Drops leave our fraction collector through a steel needle, 2.3 mm outside and 36 mm long. Design what holds it upright on the drop head, a horizontal plastic tube 24 mm across.

Heights are from the tube's axis. The head has an upright hole of 8.5 mm, widened to 9.6 mm from 10.5 mm upward. A glass liner, 8 mm outside, stands loose in that hole with its top at 6.8 mm; it must not rise out. The needle's tip belongs at 5 mm, in the liner's centre. A silicone hose is pushed over the needle's top, down to 33 mm, with about 10 N.

Users must be able to change the needle or set its height with a small screwdriver. The holder itself stays in the head. Buffer may run down the outside. Needed: 600 a year.

One small round piece has to centre the needle, grip it and keep the glass down. I turn it from black acetal, which buffer does not attack.

The lower 3.5 mm is a spigot, knurled to 8.58 mm and pressed into the 8.5 mm hole. Its end stands at 7 mm, 0.2 above the liner, so the glass is kept in but not squeezed. The 9.5 mm body above it seats on the step at 10.5 mm, which sets the height.

A 2.4 mm bore runs through and guides the needle over 17.5 mm. Two M1.6 threads from one side, at 14.5 and 20 mm, take screws that clamp it against the push of the hose. The wall there is 3.5 mm, ten turns of thread even in plastic. The lower screw's head clears the top of the drop head, at 12 mm. The body ends at 24.5 mm, 8.5 below the hose.

The part in CadQuery (millimetres):

```python
"""Needle holder."""

import cadquery as cq

KNURL = 0.08
HOLDER_FOOT = 7
HOLDER_SPIGOT = 8.5
HOLDER_D, HOLDER_SEAT, HOLDER_TOP, HOLDER_SCREW_Z, HOLDER_SCREW = 9.5, 10.5, 24.5, (20, 14.5), 1.6
NEEDLE_D = 2.3


def holder_blank():
    spigot = (
        cq.Workplane("XY", origin=(0, 0, HOLDER_FOOT))
        .circle((HOLDER_SPIGOT + KNURL) / 2)
        .extrude(HOLDER_SEAT - HOLDER_FOOT)
        .faces("<Z")
        .chamfer(0.2)
    )
    body = (
        cq.Workplane("XY", origin=(0, 0, HOLDER_SEAT))
        .circle(HOLDER_D / 2)
        .extrude(HOLDER_TOP - HOLDER_SEAT)
        .faces("<Z or >Z")
        .chamfer(0.2)
    )
    return spigot.union(body).faces(">Z").workplane(origin=(0, 0, HOLDER_TOP)).hole(NEEDLE_D + 0.1)


screws = (
    cq.Workplane("YZ")
    .pushPoints([(0, z) for z in HOLDER_SCREW_Z])
    .circle(HOLDER_SCREW / 2)
    .extrude(-HOLDER_D)
)
holder = holder_blank().cut(screws)

result = holder
```
